Design the idle roller that turns the rover's mesh belt. There are five in the machine, so five a year.

The belt is 156 mm wide and 6 mm thick, with hinged links of 15.2 mm pitch. On each side a fixed pin reaches in; the pins' shoulders stand 143 mm apart, and a 10 mm journal goes 13 mm in from each. Between roller and pin runs a plastic bush: 10 mm bore, 12 mm outside, 10 mm long over all, including a flange 1 mm thick.

The worst place is the nose, where the belt wraps half round. A jam puts 610 N in the belt, so 1.2 kN on the roller. The lowest rollers have their axis 81 mm above ground with the frame down, and the belt with its 27 mm flights passes underneath. Sand and small stones fall through the mesh all the time.

Five pieces at low speed do not pay for anything but printing. In PETG, a solid-looking roller 50 mm across is easily strong enough: 1.2 kN spread over its length bends it with 21 N m, under 2 MPa.

The diameter is a balance. At 50 mm each link folds by about 31 degrees as it goes round, and the flights still clear the ground by 23 mm. A larger roller would run smoother and drag sooner.

It is 140 mm long. With a 1 mm bush flange at each end that makes 142, which leaves 1 mm of end play between the pins. A 12 mm bore goes right through and is reamed at both ends for the bushes, because a printed hole is not round enough to press into. In a jam each bush seat sees about 6 MPa. The outer edges have a 0.5 mm chamfer.

CAD program (build123d, mm):

```python
"""Roller."""

from build123d import *

Z = Vector(0, 0, 1)
DOWN = (Align.CENTER, Align.CENTER, Align.MAX)
EASE = 0.5  # lead-in chamfer
ROLLER_D = 50
ROLLER_L = 140


def holes(d, spots, way=Z, depth=None):
    """Drills at each spot: right through along way, or depth deep behind the spot."""
    if spots := [Plane(Vector(s), z_dir=way) for s in spots]:
        with Locations(*spots):
            Cylinder(d / 2, depth or 400, align=DOWN if depth else Align.CENTER, mode=Mode.SUBTRACT)


def outline(points, r=0):
    """A flat figure through points, its corners rounded by r or by a point's third number."""
    face = Face(Wire.make_polygon([p[:2] for p in points]))
    face = face if face.normal_at().Z > 0 else -face
    for p in points:
        if radius := p[2] if len(p) > 2 else r:
            face = face.fillet_2d(radius, [face.vertices().sort_by_distance(p[:2])[0]])
    return face


def spun(points, mode=Mode.ADD):
    """A turned body from its (radius, z) outline."""
    revolve(Plane.XZ * outline(points), Axis.Z, mode=mode)


def stepped(*steps, start=0, ease=EASE):
    """A shaft of (diameter, length) steps up from start, each outer corner chamfered."""
    points, z = [(0, start)], start
    for k, (d, length) in enumerate(steps):
        low = ease * (k == 0 or steps[k - 1][0] < d)
        high = ease * (k == len(steps) - 1 or steps[k + 1][0] < d)
        points += [(d / 2 - low, z), (d / 2, z + low), (d / 2, z + length - high), (d / 2 - high, z + length)]
        z += length
    spun([*dict.fromkeys(points), (0, z)])


with BuildPart() as piece:
    stepped((ROLLER_D, ROLLER_L), start=-ROLLER_L / 2)
    holes(12, [(0, 0)])  # reamed for a bush at each end

result = piece.part
```
